Please design the end contact of a 20 A high-voltage fuse link. Both ends should use the same part: 40,000 a year.

All depths run inwards from the link's end face. Spring clips grip a barrel 45 ±1 mm across and 33 mm long (+2/0), up to a shoulder. The ceramic tube's end face lies at 34 mm. Its outside is ground to 52 mm diameter as far as 50 mm depth, with a 1 mm chamfer at the end face. There a groove begins, with a flank sloping inwards at 60° to the axis down to a 49 mm floor; the groove ends at 53.5 mm, and beyond it the tube is unground. The cap must lock into this groove against fault pressure. Sealant between cap and tube needs at least 0.5 mm.

One end takes a striker flange 32.9 mm across and 5 mm thick, its inner edge chamfered 1 mm, soldered flush, with a 20 mm wide body behind it. The other takes a plug of the same diameter, 4.5 mm deep. Through the same opening, an electrode must reach the barrel wall at 10 to 20 mm depth to braze on two current straps.

The clip shoulder lies at 33 mm and the tube's end at 34 mm, so the wall between them is 1 mm. That suits a cup drawn from 1 mm copper, silver-plated for the clips. The barrel offers π × 44 × 1 = 138 mm² to 20 A.

Since both ends share the part, the end face has one recess, 33 mm across and 5 mm deep, for either closure. A 28 mm hole in its floor passes the 20 mm striker body and the electrode, and leaves a ledge for the flange. The recess's corner radius is 1 mm, to match the flange's chamfer, so the flange lies flush; a 1.5 mm radius would catch the chamfer and hold the flange 0.12 mm proud. That is a tight radius for drawing 1 mm sheet, so a restrike brings the corner to size.

The collar is 56 mm outside and 54 mm inside, 1 mm clear of the ground seat. It is drawn straight and slipped on; then its rim is rolled down the groove's flank at 60°, hooking 1 mm deep. Even straight, the collar ends before 53.5 mm, so it never meets unground ceramic. A shallow bead, 0.3 mm deep, is rolled at 46 mm depth and still leaves 0.7 mm for sealant.

The part in build123d (millimetres):

```python
"""Contact cap."""

from math import radians, tan
from build123d import *

BARREL_D = 45
BARREL_L = 33
COLLAR_D = 56
END_R, NECK_R, SHOULDER_R = 2.5, 1.5, 3
CAP_T = 1
RECESS_D = 33
RECESS_H = 5
RECESS_R = 1  # restruck; no larger than the flange's chamfer, so that the flange lies flush
CAP_HOLE_D = 28  # lets in the brazing electrode, then the striker or the sand
BEAD_AT, BEAD_W, BEAD_H = BARREL_L + 13, 3, 0.3  # groove rolled into the collar
RIM_AT, RIM_ANGLE, RIM_R, RIM_TIP_D = BARREL_L + 17, 60, 2.5, 51  # rim rolled into the tube's groove


def sheet_section(outline, thickness):
    """Section of formed sheet. outline: (x, z, corner radius) along its underside, from the axis to the rim."""
    with BuildSketch(Plane.XZ) as section:
        with BuildLine():
            FilletPolyline([p[:2] for p in outline], radius=[p[2] for p in outline[1:-1]])
            offset(amount=thickness, side=Side.LEFT)
        make_face()
    return section.sketch


def drawn(outline, thickness):
    with BuildPart() as shell:
        revolve(sheet_section(outline, thickness), axis=Axis.Z)
    return shell.part


def rim_depth(d):
    """Depth of the rolled rim's outer face at diameter d."""
    return RIM_AT + (COLLAR_D - d) / 2 / tan(radians(RIM_ANGLE))


def bead(r, z, width, depth, radius):
    """(r, z, corner radius) of a groove that is rolled into a wall."""
    return [(r, z - width / 2, 2 * radius), (r - depth, z, radius), (r, z + width / 2, 2 * radius)]


def cap_outline(rim):
    recess, barrel, collar = RECESS_D / 2, BARREL_D / 2, COLLAR_D / 2
    return [(0, RECESS_H, 0), (recess, RECESS_H, RECESS_R), (recess, 0, END_R), (barrel, 0, END_R),
            (barrel, BARREL_L, NECK_R), (collar, BARREL_L, SHOULDER_R), *rim]


rim = None

collar = COLLAR_D / 2
rolled = [*bead(collar, BEAD_AT, BEAD_W, BEAD_H, NECK_R), (collar, RIM_AT, RIM_R), (RIM_TIP_D / 2, rim_depth(RIM_TIP_D), 0)]
with BuildPart() as cap:
    add(drawn(cap_outline(rim or rolled), CAP_T))
    Hole(CAP_HOLE_D / 2)

result = cap.part
```
